- Job: carry a detachable drone boom's load round the bend of a hollow body stub and into its two nylon shells.
- Datum: radius r from the aircraft's centre, height z from the ground. The joint's origin is at r 351, z 722 mm; its axis leans out 14°.
- Stub inside: z 646.8 to 687.2 up to r 272, then a riser leaning 35°, 50 deep and 70 wide outside.
- Shell keys, 8 to 8.2 mm across, upright, at r 250 and 273. At each place an M3 × 40 screw, the top of its head at z 688.8, ties the upper key to the lower one.
- Socket above: its ring ends 11 below the origin. Its 34 mm shank ends 30 below, on an axis 7.5 inboard. Two M4 screws at (8, −14.5) and (−21, −15.5), x outward.
- Under the shank: a 32 mm gasket, squeezed to 2, and a connector 25.8 × 13 × 14 deep with an M3 screw 3 outboard of its middle.
- Two 4.5 mm leads pass 9 either side of the middle plane, with cooling air.
- Load: 120 N upward at r 745.
- 360 a year.

The leads leave 13.5 mm between them, so the body of the part is a flat truss, 12 mm wide. It fills the stub's height with 0.2 mm for the bond and starts at r 243, so both keys stand in it. Two windows and a notch, open at the inner end, lighten it and let air across.

At the outer key the moment is 120 N × 472 mm = 57 N m. Chords about 35 mm apart then carry 1,620 N each. The 8.5 mm key hole leaves about 18 mm² of the thinner chord, so it bears 90 MPa even if the shells take nothing. That suits 7075-T6 and rules out a moulded rib.

On top sits a cup, 39 mm outside, with a lug for each M4 screw, tapped 11 mm deep. It is bored 34 mm for the shank, with a smaller seat for the gasket and a slot for the connector below. The truss is milled from both sides and the cup from the top. The key holes, which lie at another angle, are drilled in a jig.

CAD program (FreeCAD, mm):

```python
"""Stub block. A cup for the socket's shank, on a truss that runs round the stub's bend.
Drawn in the joint's frame: the joint's origin is (0, 0, 0), x points outward, and z runs up the joint's axis, which leans out 14 degrees"""

import math
import FreeCAD as App
import Part
from FreeCAD import Vector

GLUE = 0.1
BODY_Z0, BODY_CREASE, BODY_Z1, BODY_WALL = 645, 673, 689, 1.8
STUB_R = 262  # start of the riser's bend
BACK_W, CREASE_W, KEEL_W, RISER_CREASE = 18, 35, 21, 40
RISER_DEPTH, RISER_LEAN = 50, 35
STUB_ROWS = [(272, 689, 290, 645, 18, 0, 35, 36, 21), (282, 690, 314, 645, 18, 0, 35, 37, 21), (291, 692, 323, 645.5, 18, 0, 35, 38, 21),
             (299, 696, 329, 649, 18, 0, 35, 39, 21), (306, 701, 340, 665, 18, 0, 35, 40, 21), (312, 708, 355, 687, 18, 0, 35, 40, 21)]
TRUSS_W = 12
TRUSS_GAP = 0.2
TRUSS_CORNER = 3.2
STUB_TRUSS_R = 243
STUB_WINDOWS = [[(230, 652.5), (260, 652.5), (260, 681.5), (230, 681.5)],  # corners (r, z)
                [(262.5, 652.5), (281, 652.5), (287, 649.5), (321, 649.5), (293, 688), (281, 682), (262.5, 681.5)],
                [(325, 649.5), (341, 672.5), (322, 677), (324, 690), (309, 697), (296.5, 688.5)]]
STUB_TIES, STUB_POST_H = ((250, 688.8), (273, 688.8)), 14  # radius, and height of the screw's head
KEY_HOLE = 8.5
TIE_L = 40
JOINT_R, JOINT_Z, JOINT_TILT = 351, 722, 14
CLAMP_H = 11
SPIGOT_X = -7.5
SPIGOT_BORE = 26
SPIGOT_L = 30
SOCKET_D = 34
SOCKET_SCREWS = ((8, -14.5), (-21, -15.5))
SOCKET_TAP_L = 11
SOCKET_DRILL_L = 13
CUP_D, CUP_LUG_D, CUP_FLOOR_Z = 39, 7.5, -36
GASKET_T, GASKET_D, GASKET_SQUEEZE = 3, 32, 1
PLUG_W = 13
PLUG_H = 14
PLUG_SCREW_X = 3


def sin(a):
    return math.sin(math.radians(a))


def tan(a):
    return math.tan(math.radians(a))


JOINT = App.Placement(Vector(JOINT_R, 0, JOINT_Z), App.Rotation(Vector(0, 1, 0), JOINT_TILT))
SKEW = tan(RISER_LEAN - JOINT_TILT)


def outline(corners, radius):
    """A face in the XZ plane through corners (x, z), rounded to the radius."""
    points, ends, arcs = [Vector(x, 0, z) for x, z in corners], [], []
    for k, p in enumerate(points):
        a, b = (points[k - 1] - p).normalize(), (points[(k + 1) % len(points)] - p).normalize()
        half = math.degrees(a.getAngle(b)) / 2
        start, end = p + a * (radius / tan(half)), p + b * (radius / tan(half))
        middle = p + (a + b).normalize() * (radius * (1 / sin(half) - 1))
        ends.append((start, end))
        arcs.append(Part.Arc(start, middle, end).toShape())
    edges = []
    for k, arc in enumerate(arcs):
        edges += [Part.makeLine(ends[k - 1][1], ends[k][0]), arc]
    return Part.Face(Part.Wire(edges))


def rod(d, start, end):
    """A cylinder between two points."""
    start, end = Vector(*start), Vector(*end)
    return Part.makeCylinder(d / 2, (end - start).Length, start, end - start)


def slab(x0, x1, y0, y1, z0, z1):
    return Part.makeBox(x1 - x0, y1 - y0, z1 - z0, Vector(x0, y0, z0))


def drilled(x, y, z, d, depth, core, core_depth):
    """A tapped blind hole down from a point, its core drilled deeper, with the drill's point."""
    tip = Part.makeCone(core / 2, 0, core / 2 * tan(20), Vector(x, y, z - core_depth), Vector(0, 0, -1))
    return [rod(d, (x, y, z), (x, y, z - depth)), rod(core, (x, y, z), (x, y, z - core_depth)), tip]


def faired(rows, between):
    """Rows at about even steps, on curves that pass through the given ones and never overshoot them."""
    steps = [math.dist(a, b) for a, b in zip(rows, rows[1:])]
    rates = [[(v - u) / h for u, v in zip(a, b)] for a, b, h in zip(rows, rows[1:], steps)]
    slopes = [rates[0], *([2 * p * q / (p + q) if p * q > 0 else 0 for p, q in zip(a, b)] for a, b in zip(rates, rates[1:])), rates[-1]]
    out = []
    for k, h in enumerate(steps):
        count = max(round(h / between), 1)
        for t in (i / count for i in range(count)):
            out.append([(1 + 2 * t) * (1 - t) ** 2 * a + t * (1 - t) ** 2 * h * p + t * t * (3 - 2 * t) * b + t * t * (t - 1) * h * q
                        for a, b, p, q in zip(rows[k], rows[k + 1], slopes[k], slopes[k + 1])])
    return out + [rows[-1]]


def riser_row(height, crown):
    """The riser's section at that height in the joint's frame."""
    back, keel = (JOINT.multVec(Vector(SKEW * height + side * RISER_DEPTH / 2, 0, height)) for side in (-1, 1))
    return (back.x, back.z, keel.x, keel.z, BACK_W, crown, CREASE_W, RISER_CREASE, KEEL_W)


def hub_row(r):
    return (r, BODY_Z1, r, BODY_Z0, BACK_W, 0, CREASE_W, 100 * (BODY_Z1 - BODY_CREASE) / (BODY_Z1 - BODY_Z0), KEEL_W)


def stub_rows():
    return faired([hub_row(STUB_R), *STUB_ROWS, riser_row(-CLAMP_H, 0)], 7)


def truss_face(wall):
    """Side view of the truss without its windows, in the arm's frame: x outward, z up."""
    backs, keels = [], []
    for r1, z1, r0, z0, *_ in stub_rows():
        back, keel = Vector(r1, 0, z1), Vector(r0, 0, z0)
        up = (back - keel).normalize()
        backs.append(back - up * wall)
        keels.append(keel + up * wall)
    # both curves share the mean length along the bend as their parameter
    along = [0.0]
    for k in range(1, len(backs)):
        along.append(along[-1] + ((backs[k] - backs[k - 1]).Length + (keels[k] - keels[k - 1]).Length) / 2)
    top, bottom = Part.BSplineCurve(), Part.BSplineCurve()
    top.interpolate(Points=backs, Parameters=along)
    bottom.interpolate(Points=keels, Parameters=along)
    low, high = Vector(STUB_TRUSS_R, 0, BODY_Z0 + wall), Vector(STUB_TRUSS_R, 0, BODY_Z1 - wall)
    return Part.Face(Part.Wire([
        Part.makeLine(low, keels[0]),
        bottom.toShape(),
        Part.makeLine(keels[-1], backs[-1]),
        top.toShape(),
        Part.makeLine(backs[0], high),
        Part.makeLine(high, low),
    ]))


def key_holes(place, ties, post):
    return [rod(KEY_HOLE, (x, 0, head + 5), (x, 0, head - TIE_L - post)).transformed(place.toMatrix()) for x, head in ties]


def cup_head():
    """The stub block's head, with a lug for each of the socket's screws."""
    height = -CLAMP_H - CUP_FLOOR_Z
    cup = Part.makeCylinder(CUP_D / 2, height, Vector(SPIGOT_X, 0, CUP_FLOOR_Z))
    parts = [slab(-2 * CUP_D, 2 * CUP_D, -TRUSS_W / 2, TRUSS_W / 2, CUP_FLOOR_Z, -CLAMP_H)]
    for x, y in SOCKET_SCREWS:
        base = Vector(x, y, CUP_FLOOR_Z)
        # turned so that the lug's seam lies inside the cup
        parts.append(Part.makeCylinder(CUP_LUG_D / 2, height, base).rotated(base, Vector(0, 0, 1), 90))
    head = cup.fuse(parts).removeSplitter()
    corners = [e for e in head.Edges if e.BoundBox.ZLength > height / 2 and abs(e.CenterOfMass.x) < CUP_D]
    return head.makeFillet(TRUSS_CORNER, corners)


def plug_face(grow=0):
    """Section of the stub's connector."""
    r = PLUG_W / 2 + grow
    y = SPIGOT_BORE / 2 + grow - GLUE - r
    return Part.Face(Part.Wire([
        Part.makeLine(Vector(r, -y, 0), Vector(r, y, 0)),
        Part.Arc(Vector(r, y, 0), Vector(0, y + r, 0), Vector(-r, y, 0)).toShape(),
        Part.makeLine(Vector(-r, y, 0), Vector(-r, -y, 0)),
        Part.Arc(Vector(-r, -y, 0), Vector(0, -y - r, 0), Vector(r, -y, 0)).toShape(),
    ]))


wall, floor = BODY_WALL + TRUSS_GAP, -SPIGOT_L - GASKET_T + GASKET_SQUEEZE
across = Vector(0, 2 * CUP_D, 0)
truss = truss_face(wall).extrude(across)
truss = truss.cut([outline(corners, TRUSS_CORNER).extrude(across) for corners in STUB_WINDOWS])
truss = truss.translated(Vector(0, -CUP_D, 0)).transformed(JOINT.inverse().toMatrix())

block = cup_head().fuse(slab(-120, 30, -TRUSS_W / 2, TRUSS_W / 2, -120, CUP_FLOOR_Z)).removeSplitter()
block = block.common(truss)

block = block.cut([
    rod(SOCKET_D, (SPIGOT_X, 0, 0), (SPIGOT_X, 0, -SPIGOT_L)),
    rod(GASKET_D + 2 * GLUE, (SPIGOT_X, 0, 0), (SPIGOT_X, 0, floor)),
])
block = block.cut(plug_face(GLUE).translated(Vector(SPIGOT_X, 0, -SPIGOT_L)).extrude(Vector(0, 0, -PLUG_H)))
screw_x, screw_z = SPIGOT_X + PLUG_SCREW_X, -SPIGOT_L - PLUG_H
block = block.cut(rod(3, (screw_x, 0, screw_z), (screw_x, 0, screw_z - 9)))  # M3
for x, y in SOCKET_SCREWS:
    block = block.cut(drilled(x, y, -CLAMP_H, 4, SOCKET_TAP_L, 3.3, SOCKET_DRILL_L))  # M4
block = block.cut(key_holes(JOINT.inverse(), STUB_TIES, STUB_POST_H))

result = block.removeSplitter()
Part.show(result)
```
